- Joins an X-ray tube to the wrist of a folding arm. 250 a year, one per machine.
- Datum: wrist axis; x points to the tube's axis, which is parallel and 209.5 mm away.
- Wrist: flat output flange, 97 mm across, twelve M5 threads 12 mm deep on 72 mm. A cable bundle passes through its centre.
- Tube: 32 kg, a cylinder of 150 mm that passes through the bracket's plane. Its lug, 45 mm thick, lies on the face away from the wrist, with M10 × 60 screws at x = 111, y = ±23.7.
- The arm is carried round a horizontal axis, so the weight acts both across the bracket and in its plane.
- The tube must hold its aim: stiffness counts more than strength.

Both joints lie in parallel planes, so a flat plate connects them with no bend or weld. I cut it from aluminium 6061-T6.

The M10 × 60 screws pass 45 mm of lug, which leaves 15 mm of thread. That sets the plate at 15 mm, one and a half diameters.

The outline has round ends of 56 mm radius at the wrist and 48 mm toward the tube, joined by tangents. It covers the flange and keeps over 19 mm from each M10 centre to the outer edge. A cut-out of 152 mm diameter trims the tip, which clears the tube by 1 mm.

Bending is worst at the flange's edge, 161 mm from the tube: 32 × 9.81 × 0.161 = 51 N m. On a section of about 104 × 15 mm, that is 13 MPa, so strength is ample and the thread alone sets the thickness. Stiffness is the weak spot. Over the 62.5 mm from the flange's edge to the M10 screws, a mean of 40.7 N m acts on 99 × 15³ / 12 = 27 800 mm⁴. That tips the tube by about 40 700 × 62.5 / (69 000 × 27 800) = 0.0013 rad, or 1.3 mm in each metre of beam, and as much the other way when the arm is upside down. The bend is elastic and repeats with the angle, so the imaging must be calibrated over a full turn to take it out. A 30 mm centre hole passes the cables.

CAD program (build123d, mm):

```python
"""Source bracket, in the machine's coordinates: the wrist axis is at x = -886.4, y = 890.4, and the wrist's flange meets the plate at z = 1297.
The brief's x axis is turned by -35 degrees about z."""

import math
from collections import namedtuple
from build123d import *

def polar(radius, angle, u=0, v=0):
    return u + radius * math.cos(math.radians(angle)), v + radius * math.sin(math.radians(angle))


def circle_of(count, d, start=0, u=0, v=0):
    return [polar(d / 2, start + 360 * k / count, u, v) for k in range(count)]


ISO = 1295  # height of the gantry axis
CLEAR = {2: 2.4, 3: 3.4, 4: 4.5, 5: 5.5, 6: 6.6, 8: 9, 10: 11, 12: 13.5, 16: 17.5, 20: 22}  # ISO 273 medium
SHOULDER = (650, 1180)  # the arm's shoulder axis; x changes its sign below
SOURCE_Y = 770
Drive = namedtuple("Drive", "name size flange flange_t pcd count screw body depth floor out out_pcd out_screw shaft bore end end_pcd hub "
                            "motor stator rotor rotor_bore stack torque brake brake_long rated peak")
SMALL = Drive("Small", 32, 147, 11, 132, 12, 5, 115, 32, 10, 97, 72, 5, 44, 36, 54, 45, 85, "Small", 100, 74, 62, 15, 2.4, "Brake", 24, 137, 372)
JOINT_GAP = 4
DRIVE_SCREWS = 12
UPPER_ARM, FOREARM = 560, 650  # the arm's two links, from axis to axis
KV_POSE = (-35, 110)
TUBE_X = -715
TUBE_LUG = [(-809, 807), (-782, 846)]
AXES = {"X": Vector(1, 0, 0), "Y": Vector(0, 1, 0), "Z": Vector(0, 0, 1)}
CUT = Mode.SUBTRACT


def across(axis, at):
    """The plane square to an axis. Its two sizes are (y, z), (x, z) or (x, y)."""
    return {"X": Plane.YZ.offset(at), "Y": Plane.XZ.offset(-at), "Z": Plane.XY.offset(at)}[axis]


def outline(*corners):
    """A closed outline. A corner is (u, v) or (u, v, radius); (u, v, "arc") lies on an arc between its neighbours."""
    edges = []
    for before, corner, following in zip(corners[-1:] + corners[:-1], corners, corners[1:] + corners[:1]):
        if corner[-1] == "arc":
            edges.append(Edge.make_three_point_arc(before[:2], corner[:2], following[:2]))
        elif following[-1] != "arc":
            edges.append(Edge.make_line(corner[:2], following[:2]))
    with BuildSketch() as sketch:
        add(Face(Wire(edges)))
        for u, v, radius in (c for c in corners if len(c) == 3 and c[2] not in (0, "arc")):
            fillet(sketch.vertices().sort_by_distance((u, v))[0], radius)
    face = sketch.sketch.face()
    return face if face.normal_at().Z > 0 else -face


def disc(d, u=0, v=0):
    return Face(Wire.make_circle(d / 2, Plane((u, v, 0))))


def lever(r0, r1, length):
    """Two round ends and their tangents, along x."""
    s = (r0 - r1) / length
    c = math.sqrt(1 - s * s)
    return outline((r0 * s, r0 * c), (-r0, 0, "arc"), (r0 * s, -r0 * c),
                   (length + r1 * s, -r1 * c), (length + r1, 0, "arc"), (length + r1 * s, r1 * c))


def slab(axis, start, end, faces, mode=Mode.ADD):
    """Extrudes one sketch or several along an axis."""
    faces = faces if isinstance(faces, list) else [faces]
    return extrude([across(axis, start) * f for f in faces], end - start, dir=AXES[axis], mode=mode)


def holes(axis, start, end, d, spots):
    slab(axis, start, end, [disc(d, *spot) for spot in spots], CUT)


def plate(axis, start, end, shape, *drilled, windows=()):
    """A flat piece with windows and (diameter, spots) through holes."""
    with BuildPart() as piece:
        slab(axis, start, end, shape)
        for window in windows:
            slab(axis, start, end, window, CUT)
        for d, spots in drilled:
            holes(axis, start, end, d, spots)
    return piece.part


def wrist_of(pose):
    return polar(FOREARM, pose[1], *polar(UPPER_ARM, pose[0]))


KV_WRIST = (SHOULDER[0] + wrist_of(KV_POSE)[0], SHOULDER[1] - wrist_of(KV_POSE)[1])
BRACKET_THICK = 15


def wrist_holes(u, v):
    return (30, [(u, v)]), (CLEAR[5], circle_of(DRIVE_SCREWS, SMALL.out_pcd, 0, u, v))


x, y, low = -KV_WRIST[0], KV_WRIST[1], ISO + JOINT_GAP / 2

result = plate("Z", low, low + BRACKET_THICK, Pos(x, y) * Rot(0, 0, -35) * lever(56, 48, 95), *wrist_holes(x, y), (10, TUBE_LUG), (152, [(TUBE_X, SOURCE_Y)]))
```
